Upper arm of a gesturing humanoid, the same piece left and right, four a year. Datum: the shoulder's spread axis, z toward the hand, x toward the side the elbow folds to.

- Shoulder servo's frame: seats at z = 45.7, with holes for 2.9 mm tapping screws at x = ±22.8, y = ±6.6. Either shoulder axis can stall at 2.74 N m.
- Elbow axis: along y at z = 190. A standard hobby servo, case 40.5 × 20 mm, turns it. The servo's lug screws are at z = 156 and 204, x = ±5, its lugs resting at y = 9.
- The forearm's fork is 50 mm wide inside. On the servo's side, two pads for the horn reach in from the cheek to y = 19 and swing within 15.5 mm of the axis. An M3 pivot screw enters opposite the servo.
- The forearm's body starts 24 mm from the elbow axis and swings from -20° to 110°.
- Three leads enter at the shoulder. One ends at the elbow servo; two leave on the folding side.

The closest screw rows at the shoulder are 13.2 mm apart, so a stall puts 2.74 / 0.0132 = 208 N on a pair, 104 N a screw. Each screw therefore has a 7 mm post behind the seat, inside a 3 mm shell.

Toward the elbow the shell narrows to a tongue between the fork's cheeks. Two posts carry the servo's lugs, and a plate behind its case takes a threaded insert for the pivot, so the elbow is held on both sides. The tongue's end keeps within 22 mm of the axis, 2 mm clear of the forearm.

A scoop on the folding side opens the hollow, and the two leads leave there. Eyes for a loose cable tie guide them, and a slot beside the shoulder frame lets them in. The arm is printed in ABS, upright on its shoulder end. Shallow grooves front and back are only for looks.

CAD program (CadQuery, mm):

```python
"""Upper arm."""

import math
import cadquery as cq

UPPER_ARM = 190
PLAY = 0.3  # round servo cases and between printed pieces that move
SLIP = 0.2  # round the servo's horn in its pocket in the forearm
LEAD_IN = 0.6  # at the mouths of pockets
PINHOLE = 2.5  # the small plain holes in the shells
PILOT = {2.2: 1.7, 2.9: 2.3}
INSERT_D = 4
SHEET, BEND_R = 1.9, 2


class SHOULDER:
    width = 35.6
    tail = 39.3
    half = 15


LUG_INSET = 2.8
STAND = 9.2  # web to the lug screws
WING = 5
WING_EDGE = 4.5


class STANDARD:
    width = 20
    nose = 10
    tail = 30.5
    below = 27
    above = 9.5
    lug = 2.5
    ear = 7.5
    holes = ((-5, 14), (5, 14), (-5, -34), (5, -34))
    top = 15.5
    screw = 2.9
    arm = 11
    fork = 25


END_PLAY = 0.5
HORN_END = 2.8
HORN_WALL = 1.5
LEAD_WAY, LEAD_GROOVE = (5, 10.5), 1.2  # passes a three-pin plug; takes the flat lead while the case goes in
ARM_WALL = 3
ARM_ROWS = [(39, -36, 30.5, -29, 29, 2.4), (82, -30, 30, -26, 26, 2.3), (115, -23, 27, -24, 24, 2.3), (145, -20, 23, -26, 26, 2.5), (175, -19, 18, -24, 24, 2.5), (209, -15, 14, -16, 16, 2.3)]
ARM_SHELF = (132, 138)
SCOOP = [(32, 80), (20, 91), (15, 112), (13, 132)]
ARM_TIE = (8, 90)  # eyes for a loose cable tie: the leads slide, and draw the elbow's slack from the shoulder's loop
ARM_PINHOLE_Z, ARM_SEAM_X, ARM_SEAM_Z = 70, 3, (58, 130)
GROOVE = (1, 0.4)  # width and depth of the seams
ELBOW_SWING = 22
FAR = 300


def both(half):
    return -half, half


def corners(x, y):
    return [(i * x, j * y) for i in (-1, 1) for j in (-1, 1)]


def block(xs, ys, zs, place="XY"):
    return (
        cq.Workplane(place)
        .transformed(offset=(xs[0], ys[0], zs[0]))
        .box(*(b - a for a, b in (xs, ys, zs)), centered=False)
    )


def rounds(points, d, z0, z1, place="XY"):
    """A cylinder from z0 to z1 at each point."""
    return (
        cq.Workplane(place)
        .transformed(offset=(0, 0, z0))
        .pushPoints(points)
        .circle(d / 2)
        .extrude(z1 - z0)
    )


def mouth(xs, ys, z, place):
    """The chamfer at the mouth, at height z, of a square pocket."""
    x, y = xs[1] - xs[0], ys[1] - ys[0]
    return (
        cq.Workplane(place)
        .transformed(offset=(sum(xs) / 2, sum(ys) / 2, z - LEAD_IN))
        .rect(x, y)
        .workplane(offset=LEAD_IN)
        .rect(x + 2 * LEAD_IN, y + 2 * LEAD_IN)
        .loft(ruled=True)
    )


def pilots(points, d, length, z, place):
    return rounds(points, PILOT[d], z - length - 1, z, place)


def even(rows, count):
    """Rows at even steps along curves that pass through the given ones without overshoot."""
    steps = [math.hypot(b[0] - a[0], max(abs(v - u) for u, v in zip(a[1:5], b[1:5]))) for a, b in zip(rows, rows[1:])]
    rates = [[(v - u) / h for u, v in zip(a, b)] for a, b, h in zip(rows, rows[1:], steps)]
    slopes = [rates[0], *([2 * p * q / (p + q) if p * q > 0 else 0 for p, q in zip(a, b)] for a, b in zip(rates, rates[1:])), rates[-1]]
    out = []
    for i in range(count):
        s, k = i * sum(steps) / (count - 1), 0
        while k < len(steps) - 1 and s > steps[k]:
            s, k = s - steps[k], k + 1
        t, h = s / steps[k], steps[k]
        out.append([(1 + 2 * t) * (1 - t) ** 2 * a + t * (1 - t) ** 2 * h * p + t * t * (3 - 2 * t) * b + t * t * (t - 1) * h * q for a, b, p, q in zip(rows[k], rows[k + 1], slopes[k], slopes[k + 1])])
    return out


def section(z, x0, x1, y0, y1, fullness):
    """A closed curve at height z: fullness 2 is an ellipse, 4 nearly square."""
    count, points = 24, []
    for k in range(count):
        turn = 2 * math.pi * k / count
        u, v = -math.sin(turn), math.cos(turn)
        r = (abs(u) ** fullness + abs(v) ** fullness) ** (-1 / fullness)
        points.append(cq.Vector((x0 + x1 + (x1 - x0) * r * u) / 2, (y0 + y1 + (y1 - y0) * r * v) / 2, z))
    edge = cq.Edge.makeSpline(points, periodic=True, parameters=list(range(count + 1)))
    return cq.Wire.assembleEdges([edge])


def lofted(rows, wall=0, span=None, count=12):
    """The solid through the rows; with a wall, the room inside it; span keeps what lies between two heights."""
    wires = [section(z, x0 + wall, x1 - wall, y0 + wall, y1 - wall, n) for z, x0, x1, y0, y1, n in even(rows, count)]
    solid = cq.Workplane(obj=cq.Solid.makeLoft(wires))
    return solid.intersect(block(both(FAR), both(FAR), span)) if span else solid


HERE = [(0, 0)]


def spline_top(s):
    return s.fork - END_PLAY


def lug_plane(s):
    return spline_top(s) - s.top


def horn_reach(s):
    """From the axis to the end of the pads that a horn is screwed to."""
    return s.arm + HORN_END + SLIP + HORN_WALL


def mount_block(s, place):
    """The seat of a hobby servo: two posts for its lugs, and a back plate for the pivot."""
    w = s.width / 2
    return (
        block(both(w), (-s.tail - s.ear, s.nose + s.ear), (-spline_top(s), lug_plane(s)), place)
        .edges("|Y and >Z")
        .fillet(0.3 * w)
    )


def cut_mount(body, s, place, way=22):
    """Room for the servo, the way in for it, pilots, the pivot's insert and the way out for the lead, which runs on so far."""
    w, z = s.width / 2 + PLAY, lug_plane(s)
    floor, (wide, high) = z - s.below - PLAY, LEAD_WAY
    return (
        body
        .cut(block(both(w), (-s.tail - PLAY, s.nose + PLAY), (floor, z), place))
        .cut(block(both(w), (-s.tail - s.ear - PLAY, s.nose + s.ear + PLAY), (z, 2 * s.fork), place))
        .cut(mouth(both(w), (-s.tail - PLAY, s.nose + PLAY), z, place))
        .cut(pilots(s.holes, s.screw, 9.5, z + s.lug, place))
        .cut(rounds(HERE, INSERT_D, -spline_top(s), 0, place))
        .cut(block(both(wide / 2), (-s.tail - s.ear - way, -s.tail), (floor, floor + high), place))
        .cut(block(both(wide / 2), (-s.tail - PLAY - LEAD_GROOVE, -s.tail), (floor, z), place))
    )


def wing_half(s):
    """Half the width and half the length of a base frame's wings."""
    return s.half - BEND_R - SHEET, s.width / 2 + WING + WING_EDGE


def wing_screws(s):
    return corners(wing_half(s)[0] - WING_EDGE, s.width / 2 + WING)


def tail_drop(s):
    """From a servo's axis to the underside of its base frame."""
    return s.tail - LUG_INSET + STAND


def cut_base_pocket(body, s, place, high):
    """Room for a servo on its base frame, high up to the shell's end, with pilots for the wings' screws."""
    wide, long = wing_half(s)
    for xs, ys in ((both(s.half + SHEET + 2.5), both(s.width / 2 + PLAY)), (both(wide + PLAY), both(long + PLAY))):
        body = body.cut(block(xs, ys, (0, high + 1), place)).cut(mouth(xs, ys, high, place))
    return body.cut(pilots(wing_screws(s), 2.9, 13, SHEET, place))


ARM_SEAT = cq.Plane((0, 0, tail_drop(SHOULDER)), (0, 1, 0), (0, 0, -1))
ELBOW_SERVO = cq.Plane((0, 0, UPPER_ARM), (-1, 0, 0), (0, 1, 0))  # a servo's axes in an arm link: horn toward +y, case toward the shoulder

s, (shelf, shelf_end) = STANDARD, ARM_SHELF
bay = UPPER_ARM - s.tail - s.ear

# the seam down its front and its back
seam = block([ARM_SEAM_X + x for x in both(GROOVE[0] / 2)], both(FAR), ARM_SEAM_Z).cut(lofted(ARM_ROWS, GROOVE[1]))

# the hollow, less the seat of the servo's frame
hollow = (
    lofted(ARM_ROWS, ARM_WALL, (ARM_ROWS[0][0] + ARM_WALL, shelf))
    .cut(block(both(FAR), both(SHOULDER.half + 1), (0, tail_drop(SHOULDER) + ARM_WALL)))
    .cut(rounds(wing_screws(SHOULDER), 7, SHEET - 11.5, SHEET, ARM_SEAT))
)

scoop = (
    cq.Workplane("XZ")
    .moveTo(50, SCOOP[0][1] - 8)
    .spline(SCOOP, includeCurrent=True)
    .lineTo(50, shelf)
    .close()
    .extrude(FAR, both=True)
)
beside_tongue = (
    cq.Workplane("XZ")
    .polyline([(s.width / 2 + 1, shelf_end), (50, shelf_end), (50, FAR), (-s.width / 2, FAR), (-s.width / 2, bay), (s.width / 2 + 1, bay)])
    .close()
    .extrude(FAR, both=True)
)

# the forearm swings round the tongue's end
swing = block(both(FAR), both(FAR), (UPPER_ARM, FAR)).cut(rounds(HERE, 2 * ELBOW_SWING, -FAR, FAR, ELBOW_SERVO))

arm = (
    lofted(ARM_ROWS)
    .cut(seam)
    .cut(hollow)
    .cut(scoop)
    .cut(beside_tongue)
    .cut(swing)
    .union(mount_block(s, ELBOW_SERVO))
    .union(block((-s.width / 2 - 1, 0), both(lug_plane(s)), (UPPER_ARM, UPPER_ARM + s.nose + s.ear)))  # joins the tongue to the far post
)
arm = cut_mount(arm, s, ELBOW_SERVO)
arm = arm.cut(rounds(HERE, 2 * (horn_reach(s) + 1), lug_plane(s) + s.above, FAR, ELBOW_SERVO))  # the horn's pads swing here
arm = cut_base_pocket(arm, SHOULDER, ARM_SEAT, tail_drop(SHOULDER) - ARM_ROWS[0][0])
arm = (
    arm
    .cut(block((-9, 6), both(25), (0, ARM_ROWS[0][0] + ARM_WALL + 1)))  # the leads pass the servo here
    .cut(cq.Workplane("XZ", origin=(ARM_TIE[0], 0, ARM_TIE[1])).circle(PINHOLE / 2).extrude(40, both=True))
    .cut(cq.Workplane("YZ", origin=(0, 0, ARM_PINHOLE_Z)).circle(PINHOLE / 2).extrude(-40))
)

result = arm
```
